Seven holding magnets hang in a row under a bar, each on two sliding stems. A gripper has two such bars, so 200 are needed a year.

Lengths x run along the bar from the robot's tool face; y runs across it from the bar's middle.
- Stations: first at x = 79, then every 132 mm.
- Each station has stems at (+15, +15) and (−15, −15) from its middle. They slide in flanged bronze bushes, 14 mm outside and 14 mm long, pressed in from below.
- Each magnet's lead rises at (+17, −15) in a sleeve 7.6 mm thick. A magnet must come off downward and sideways with its lead still attached.
- Three 40 mm square posts hold the bar from above, at x = 152, 526 and 815.
- Load: up to 1.2 kN down at every station, if the channels stick to the stack.

The bushes set the thickness: 15 mm takes their 14 mm length. The posts are welded on, so the bar is S355 plate, laser-cut to 905 × 64 mm. The bush seats are then drilled and reamed in a jig, because a laser edge is no seat for a press fit.

Each lead gets a slot 12 mm wide, open at the bar's edge, so it slips out sideways with its magnet. All slots and holes lie clear of the posts.

Slot and bush hole stand side by side, which makes the weakest section: 27 mm of the 64 remain. With 1.2 kN at each of the three stations between the first two posts, taken as a beam supported at the posts' faces, the moment there is about 132 N m. That gives 132,000 / 1,012 = 130 MPa, well under the steel's yield. Outside each bush hole 10 mm of plate is left.

CAD program (CadQuery, mm):

```python
"""Magnet rail."""

import cadquery as cq

STEM_BUSH = (10, 14, 14)
STATIONS = 7
STATION_PITCH = 132
FIRST_STATION = 79
STATION_X = [FIRST_STATION + k * STATION_PITCH for k in range(STATIONS)]
RAIL_X = (30, 935)
RAIL_W = 64
RAIL_T = 15
STEMS = [(15, 15), (-15, -15)]
LEAD_AT = (17, -15)
LEAD_NOTCH = 12

notches = (
    cq.Workplane("XY")
    .pushPoints([(x + LEAD_AT[0], -RAIL_W / 2) for x in STATION_X])
    .slot2D(RAIL_W + 2 * LEAD_AT[1] + LEAD_NOTCH, LEAD_NOTCH, 90)
    .extrude(RAIL_T)
)

bush_seats = (
    cq.Workplane("XY")
    .pushPoints([(x + a, b) for x in STATION_X for a, b in STEMS])
    .circle(STEM_BUSH[1] / 2)
    .extrude(RAIL_T)
)

rail = (
    cq.Workplane("XY", origin=(RAIL_X[0], 0, 0))
    .box(RAIL_X[1] - RAIL_X[0], RAIL_W, RAIL_T, centered=(False, True, False))
    .edges("|Z")
    .fillet(6)
    .cut(notches)
    .cut(bush_seats)
)

result = rail
```
